A robot's left upper arm is closed from behind by this cover, which goes on after the front one and comes off before it for repairs.

Measure from the crossing of the arm and its sideways-lifting axis (along y): z up the arm, +x outward, +y backward.

- Inner bracket: flat face at y = 18.1 with M3 nuts behind it at x = 0, z = -34 and -46.
- Front cover, already in place: ends at y = 0, with a wall 2.2 mm thick whose inner half is cut back by 2.2 mm beside the seam. The recess runs from z = -54 to -38 on the inner side, and to 10 on the outer.
- Shoulder: a bead 51.6 mm wide frames an opening. It is split at y = 0, and its rear half is bonded to this cover. At the seam the bead lies above a line through x = 0, z = -10 that falls at 42 degrees toward the inner side; its lower edge rises a little toward the back.
- Elbow cover: about 50 mm across at z = -59, reaching up inside.
- Workshops will open it often, with a screwdriver.
- A held arm at stall presses with 33 N, 60 mm below the axis.
- White; 2,000 a year.

Frequent opening rules out screws that cut their thread in plastic. This cover is held by machine screws into the bracket's nuts, driven from outside.

It is moulded in white ABS with a 2.2 mm wall, and leaves the mould backward. Two hollow bosses run from the wall to the bracket at y = 18.1. Each has a 6.4 mm well for the screw's head and a 2 mm floor with a 3.4 mm hole, so an M3 x 6 screw reaches the nut and its head is sunk deep in the arm.

Both screws lie on the middle line, so they can't hold the edges. A lip keeps these from springing outward: the inner half of the wall, about 1 mm thick, runs 2 mm forward into the front cover's recess. It stops short of the shoulder's opening.

Only the wall's own stiffness holds an edge that is pressed inward. At z = -60 the 33 N bend it until it rests on the elbow's cover, 1.4 mm further in on the inner side and 2.6 mm on the outer. Taken as a quarter ring of 28 mm radius, the wall then bears about 2 x 2300 x 2.2 x 2.6 / (3.14 x 28²) = 11 MPa, and ABS stands some 40. So it springs back, but the seam shows a step while the push lasts.

The shoulder's opening leaves 0.1 mm round the bead for glue. The lower edge hangs lowest in the middle, at about z = -88, and covers the top of the elbow's cover.

CAD program (build123d, mm):

```python
"""Left arm rear."""

import math
from bisect import bisect
from functools import cache
from itertools import accumulate
from build123d import *

LIMB_WALL = 2.2
SEAM, BOND = 0.2, 0.1  # gap between two shells; glue line
BOSS_DRAFT = math.tan(math.radians(0.7))
WELL_D, WELL_WALL, WELL_FLOOR = 6.4, 1.5, 2  # counterbored boss that a screw passes
M2, M2_5, M3, M4 = 2, 2.5, 3, 4
CLEAR = {M2: 2.3, M2_5: 2.8, M3: 3.4, M4: 4.5}
UPPER = [(28, 6, 7, 9, 2), (27, 20, 22, 23, 2.2), (14, 28, 32, 31, 2.4), (-4, 28, 35, 32, 2.4), (-15, 28, 36, 32, 2.4), (-19, 28, 32, 31.5, 2.3), (-36, 29, 32, 31, 2.2),
         (-64, 29, 29.5, 29.5, 2.1), (-92, 26, 26, 26.5, 2)]
UPPER_HEM = [(-34, -65), (-26, -71.5), (-15, -86.5), (0, -91), (13, -84.5), (23, -71), (32, -64)]  # x, z
HEM_DRAFT = 0.1  # its rise toward the front and the back; the mould shuts on it
ARM_LIP, ARM_LIP_Z = 2, (-54, -38, 10)  # its lower end, and its upper end on the inner and the outer side
SLOT_HALF, SLOT_LEAN, SLOT_PAST, TRIM = 23.6, 42, 3, 2.2
SHEET = 2
SERVO_FACE = 16
FORK_PLAY = 0.1
SHELL_SCREWS = (34, 46)
PLATE_TOP = SERVO_FACE + SHEET  # from the arm's middle to the bracket's flat face, but for the play
FORK_TOP = PLATE_TOP + FORK_PLAY
AROUND = 32


def blend(rows, count):
    """Sections at even steps along the fair curve (a cubic B-spline) that the control rows span."""
    spans, fine = len(rows) - 3, []
    knots = [0, 0, 0, *range(spans + 1), spans, spans, spans]
    for i in range(401):
        u = spans * i / 400
        k = min(int(u), spans - 1)
        d = list(rows[k:k + 4])
        for r in (1, 2, 3):
            for j in range(3, r - 1, -1):
                a = (u - knots[j + k]) / (knots[j + k + 4 - r] - knots[j + k])
                d[j] = mixed(d[j - 1], d[j], a)
        fine.append(d[3])
    run = [0, *accumulate(math.hypot(b[0] - a[0], max(abs(q - p) for p, q in zip(a[1:], b[1:]))) for a, b in zip(fine, fine[1:]))]
    return [looked_up(run, fine, run[-1] * i / (count - 1)) for i in range(count)]


def mixed(a, b, share):
    return [p + (q - p) * share for p, q in zip(a, b)]


def looked_up(keys, rows, key):
    i = min(max(bisect(keys, key), 1), len(keys) - 1)
    return mixed(rows[i - 1], rows[i], (key - keys[i - 1]) / (keys[i] - keys[i - 1]))


def oval(left, right, low, high, n_low, n_high):
    """Points round a superellipse, from its top toward the right."""
    points = []
    for k in range(AROUND):
        s, c = math.sin(2 * math.pi * k / AROUND), math.cos(2 * math.pi * k / AROUND)
        n = n_high if c > 0 else n_low
        r = (abs(s) ** n + abs(c) ** n) ** (-1 / n)
        points.append((r * s * (right if s > 0 else left), r * c * (high if c > 0 else low)))
    return points


def limb_ring(z, inner, outer, depth, n):
    return [Vector(x, y, z) for x, y in oval(inner, outer, depth, depth, n, n)]


def inset(rings, depth):
    """The sections of the surface that lies this far under the given one."""
    def normal(i, k):
        along = rings[min(i + 1, len(rings) - 1)][k] - rings[max(i - 1, 0)][k]
        return along.cross(rings[i][(k + 1) % AROUND] - rings[i][k - 1]).normalized()

    middle = len(rings) // 2
    outward = math.copysign(1, normal(middle, 0).dot(rings[middle][0] - rings[middle][AROUND // 2]))
    return [[p - normal(i, k) * (outward * depth) for k, p in enumerate(ring)] for i, ring in enumerate(rings)]


def hoop(ring):
    return Wire([Edge.make_spline(ring, periodic=True, parameters=list(range(AROUND + 1)))])


def surface(rings):
    return Shell.make_loft([hoop(ring) for ring in rings], ruled=len(rings) == 2).faces()


def walled(*stretches):
    """A closed wall: each stretch of sections is lofted smooth, and a straight band runs from its end to the next one's start."""
    faces = []
    for rings, following in zip(stretches, [*stretches[1:], stretches[0]]):
        faces += surface(rings) if len(rings) > 1 else []
        faces += surface([rings[-1], following[0]]) if rings[-1] is not following[0] else []
    return Solid(Shell(faces))


def filled(rings):
    """The solid within the sections, closed by a shallow lid at each end."""
    faces = list(surface(rings))
    for ring in (rings[0], rings[-1]):
        centre = sum(ring, Vector()) / AROUND
        facing = (ring[0] - ring[AROUND // 2]).cross(ring[AROUND // 4] - ring[-AROUND // 4]).normalized()
        lid = [centre + (p - centre - facing * (p - centre).dot(facing)) * 0.5 for p in ring]
        faces += [*surface([ring, lid]), Face(hoop(lid))]
    return Solid(Shell(faces))


def shell_of(rings, wall):
    return walled(rings, inset(rings, wall)[::-1])


@cache
def upper_rings():
    return [limb_ring(*row) for row in blend(UPPER, 28)]


@cache
def shell(rings_of, wall):
    return shell_of(rings_of(), wall)


@cache
def mid_wall(rings_of, wall):
    """The body that ends half way through a shell's wall: bosses are trimmed by it, and rebates are cut to it."""
    return filled(inset(rings_of(), wall / 2))


@cache
def lip_wall(rings_of, wall):
    """The body that ends at the outer face of a lip, a glue line under the rebate."""
    return filled(inset(rings_of(), wall / 2 + BOND))


Y = Vector(0, 1, 0)
Z = Vector(0, 0, 1)


def pin(at, way, d, length, draft=0.0):
    """A round bar from a point; with draft it grows along the way."""
    plane = Plane(at, z_dir=way)
    return Solid.make_cone(d / 2, d / 2 + draft * length, length, plane) if draft else Solid.make_cylinder(d / 2, length, plane)


def block(x0, x1, y0, y1, z0, z1):
    return Solid.make_box(x1 - x0, y1 - y0, z1 - z0, Plane((x0, y0, z0)))


def outline(*runs):
    """A closed wire: a smooth curve through each run of three or more points, and straight lines between the runs."""
    edges = []
    for run, following in zip(runs, [*runs[1:], runs[0]]):
        edges += [Edge.make_spline([Vector(p) for p in run])] if len(run) > 2 else [Edge.make_line(*run)] if len(run) == 2 else []
        edges.append(Edge.make_line(run[-1], following[0]))
    return Wire(edges)


def screw_wells(points, way, within, reach=90):
    """Hollow bosses from their seats out through the wall, for screws that are driven from outside."""
    add([(pin(p, way, WELL_D + 2 * WELL_WALL, reach, BOSS_DRAFT) & within).solid() for p in points])
    add([pin(Vector(p) + way * WELL_FLOOR, way, WELL_D, reach, BOSS_DRAFT) for p in points], mode=Mode.SUBTRACT)
    add([pin(Vector(p) - way, way, CLEAR[M3], WELL_FLOOR + 2) for p in points], mode=Mode.SUBTRACT)


def slot_cutter(grow):
    """The opening in the upper arm that the shoulder shows through."""
    figure = Face(Wire.make_polygon([(-SLOT_PAST - grow - 2.2, 0), (-SLOT_PAST - grow, -SLOT_HALF - grow), (60, -SLOT_HALF - grow), (60, SLOT_HALF + grow), (-SLOT_PAST - grow, SLOT_HALF + grow)]))
    figure = figure.fillet_2d(10 + grow, [v for v in figure.vertices() if v.X < 0 and abs(v.Y) > 1])
    return Solid.extrude(figure.moved(Pos(0, 0, -60)), Z * 120).rotate(Axis.Y, -90 - SLOT_LEAN)


def arm_lip(gap):
    """The strip in front of the seam that the rear half's lip lies in. It ends square, short of the shoulder's opening."""
    low, inner, outer = ARM_LIP_Z
    return block(-44, 0, -ARM_LIP - gap, 1, low - gap, inner + gap) + block(0, 44, -ARM_LIP - gap, 1, low - gap, outer + gap)


@cache
def upper_half(side):
    """The front (-1) or rear (1) half of the left upper arm's skin, down to its hem. The rear one has the lip."""
    hem = [outline([(x, y, z + HEM_DRAFT * abs(y)) for x, z in UPPER_HEM], [(45, y, UPPER_HEM[-1][1] + HEM_DRAFT * abs(y)), (45, y, 40)], [(-45, y, 40), (-45, y, UPPER_HEM[0][1] + HEM_DRAFT * abs(y))])
           for y in (side * SEAM / 4, side * 40)]
    region = Solid.make_loft(hem, ruled=True)
    if side > 0:
        region += arm_lip(0) & lip_wall(upper_rings, LIMB_WALL)
    else:
        region -= arm_lip(SEAM) & mid_wall(upper_rings, LIMB_WALL)
    with BuildPart() as half:
        add(shell(upper_rings, LIMB_WALL))
        add(region, mode=Mode.INTERSECT)
    return half.part


@cache
def make_left_arm_rear():
    with BuildPart() as half:
        add(upper_half(1))
        add(slot_cutter(TRIM + BOND), mode=Mode.SUBTRACT)
        screw_wells([(0, FORK_TOP, -along) for along in SHELL_SCREWS], Y, mid_wall(upper_rings, LIMB_WALL))
    return half.part


result = make_left_arm_rear()
```
